The rod links a hydraulic cylinder's piston to a machine lever. Take the face where it meets the piston as zero, positive toward the lever.

- Piston: 16.5 mm bore, chamfered 0.6 mm where it meets the rod's shoulder; O-ring (2 mm cord, 19.7 mm groove) at −6 to −9 mm; nut seat at −23 mm. The nut is M16x1.5, 19.1 mm long, with 50 kN preload. Nothing may pass −48 mm.
- Gland: 27.1 mm bore, with seals whose free lips measure 26.3 mm. It slides on from the piston end, and with the rod in, its wiper reaches 112.5 mm.
- Lever pin: 14.3 mm, centred at 132.5 mm, in a fork with a 30 mm gap and 20 mm free beyond the pin.
- Push 42 kN; pull 30 kN for 100,000 cycles, occasionally 42 kN.
- Outdoors, in mud. 4,000 a year.

Mud and sliding seals call for hard chrome, and buying 42CrMo4 as chromed 27 mm bar avoids plating each rod. The rod is then only turned and cross-drilled.

The pin passes straight through the bar in a 14.5 mm hole. That leaves 200 mm², so a 30 kN pull is 150 MPa, or roughly 450 MPa at the hole's flank. Fatigue there is still to be tested. A 20 mm countersink breaks the hole's edge all round, and the tip ends 14.5 mm past the pin.

At the other end a 45 mm stem carries the thread. Its plain part is 16.46 mm, a close fit in the piston and a seat for the O-ring. The thread runs out into one arc of 8 mm radius, 13.7 mm at its thinnest: 50 kN on 147 mm² is 339 MPa. The shoulder end tapers to 25.6 mm, so it enters the seal lips without cutting them.

CAD program (FreeCAD, mm):

```python
"""Rod. The origin is the shoulder that the piston bears on; the pin hole lies along x."""

import math

import FreeCAD as App
import Part
from FreeCAD import Vector

BARREL_END = 156
SEAM = 10
SPIGOT_L = 8
ROD_D, ROD_OUT, ROD_CHAMFER = 27, 39, 1.5  # 1-1/16 in chromed bar
PIN_HOLE_D, PIN_FROM_TIP, PIN_SINK_D = 14.5, 14.5, 20  # for a 9/16 in pin; the countersink breaks the edge all round
STEM_D, STEM_LEAD, STEM_L = 16, 1.5, 45  # M16x1.5
PISTON_BORE, STEM_FIT = 16.5, 0.04  # the bore passes freely over the thread
RELIEF_AT, RELIEF_D, RELIEF_R, STEM_ROOT_R = 17, 13.7, 8, 0.5  # the thread runs out into one shallow arc
ROD_LEAD_L, ROD_LEAD_H = 2.5, 0.7  # lead-in for the gland's seals
PISTON_L = 30
PISTON_AT = SEAM + SPIGOT_L
SHOULDER_AT = PISTON_AT + PISTON_L
ROD_L = BARREL_END + ROD_OUT - SHOULDER_AT

rod, stem, plain = ROD_D / 2, STEM_D / 2, (PISTON_BORE - STEM_FIT) / 2

# half-length of the relief arc where it meets the thread and the plain stem
relief_x = RELIEF_D / 2 + RELIEF_R
thread_run = math.sqrt(RELIEF_R**2 - (relief_x - stem) ** 2)
plain_run = math.sqrt(RELIEF_R**2 - (relief_x - plain) ** 2)

thread_end = Vector(stem, 0, -RELIEF_AT - thread_run)
plain_start = Vector(plain, 0, -RELIEF_AT + plain_run)
root_start = Vector(plain, 0, -STEM_ROOT_R)
root_end = Vector(plain + STEM_ROOT_R, 0, 0)
root_mid = Vector(
    plain + STEM_ROOT_R * (1 - math.sqrt(0.5)), 0, -STEM_ROOT_R * (1 - math.sqrt(0.5))
)

profile = Part.Wire([
    Part.makePolygon([
        Vector(0, 0, -STEM_L),
        Vector(stem - STEM_LEAD, 0, -STEM_L),
        Vector(stem, 0, STEM_LEAD - STEM_L),
        thread_end,
    ]),
    Part.Arc(thread_end, Vector(RELIEF_D / 2, 0, -RELIEF_AT), plain_start).toShape(),
    Part.makePolygon([plain_start, root_start]),
    Part.Arc(root_start, root_mid, root_end).toShape(),
    Part.makePolygon([
        root_end,
        Vector(rod - ROD_LEAD_H, 0, 0),
        Vector(rod, 0, ROD_LEAD_L),
        Vector(rod, 0, ROD_L - ROD_CHAMFER),
        Vector(rod - ROD_CHAMFER, 0, ROD_L),
        Vector(0, 0, ROD_L),
        Vector(0, 0, -STEM_L),
    ]),
])
body = Part.Face(profile).revolve(Vector(0, 0, 0), Vector(0, 0, 1), 360)

# pin hole with a 90 degree countersink at each end, carried on past the rod's surface
sink = (PIN_SINK_D - PIN_HOLE_D) / 2
pin_z = ROD_L - PIN_FROM_TIP
pin_profile = Part.makePolygon([
    Vector(-rod - sink, 0, pin_z),
    Vector(-rod - sink, PIN_SINK_D / 2 + sink, pin_z),
    Vector(-rod + sink, PIN_HOLE_D / 2, pin_z),
    Vector(rod - sink, PIN_HOLE_D / 2, pin_z),
    Vector(rod + sink, PIN_SINK_D / 2 + sink, pin_z),
    Vector(rod + sink, 0, pin_z),
    Vector(-rod - sink, 0, pin_z),
])
pin_hole = Part.Face(pin_profile).revolve(Vector(0, 0, pin_z), Vector(1, 0, 0), 360)

result = body.cut(pin_hole)
Part.show(result)
```
